Design the cross wall that carries the two front casters' load into the frame of a 1,000 kg rack-carrying robot. Heights are from the floor, y from the robot's centre line.

The wall stands on a base plate whose top is at 32 mm. Two lengthwise webs, 6 mm thick, run through it at y = ±155 to ±161. Each web rises from 32 mm to 110 mm behind the wall and to 95 mm in front of it, and is notched from its top down to 72 mm, 6.4 mm wide, to receive the wall. Outside the webs, a caster deck butts against the wall's front face at 95 to 105 mm, out to y = ±335. Upright gussets meet the same face at y = ±323 to ±329, from 32 to 95 mm.

Each caster turns about y = ±243 with 30 mm of trail, so its load can act as far out as y = ±273. Allow its full rating of 5.9 kN upward there, and 8 kN at y = ±243 in a hard stop on a twisted floor. Leads cross above 140 mm. We build 1,000 robots a year, one wall each.

The critical place is where the wall crosses a web, because half its depth is cut away there. About the slot's inner edge, 5.9 kN at y = 273 gives 696 N m, and 8 kN at y = 243 gives 704 N m.

I make the wall 96 mm high, from 32 to 128 mm, in 6 mm S355. Above the 72.2 mm top of the slot, 55.8 mm remain. The section modulus is 6 × 55.8² / 6 = 3,114 mm³ and the stress 226 MPa, against a yield of 355 MPa, without counting help from deck or web. The slots are 6.4 mm wide, so wall and webs lock together by hand before welding.

The wall is 670 mm long and reaches y = ±335, so the gussets and the deck's outer ends have metal to weld to. A 220 x 44 mm slot in the middle and four 46 mm holes take out 0.75 kg; none lies at the web joints. Everything is cut in one laser pass, with no bends.

The part in CadQuery (millimetres):

```python
"""Front wall, drawn lying flat: x runs across the robot from its centre line, y is the height from the floor, z the thickness."""

import cadquery as cq

SIDES = (1, -1)  # right, left
FLOOR = 32
PLATE = 6
FIT = 0.2
WEB_Y = 155
WALL_TOP = 128
LAP_Z = 72
GUSSET_Y = 323

result = (
    cq.Workplane("XY", origin=(0, FLOOR, 0))
    # ends for the gussets
    .box(2 * (GUSSET_Y + 2 * PLATE), WALL_TOP - FLOOR, PLATE, centered=(True, False, False))
    .faces(">Z")
    .workplane(origin=(0, 0, 0))
    .pushPoints([(s * (WEB_Y + PLATE / 2), (FLOOR + LAP_Z + FIT) / 2) for s in SIDES])
    .rect(PLATE + 2 * FIT, LAP_Z + FIT - FLOOR)
    .cutThruAll()
    .pushPoints([(s * y, 64) for s in SIDES for y in (205, 268)])
    .hole(46)
    .pushPoints([(0, 78)])
    .slot2D(220, 44)
    .cutThruAll()
)
```
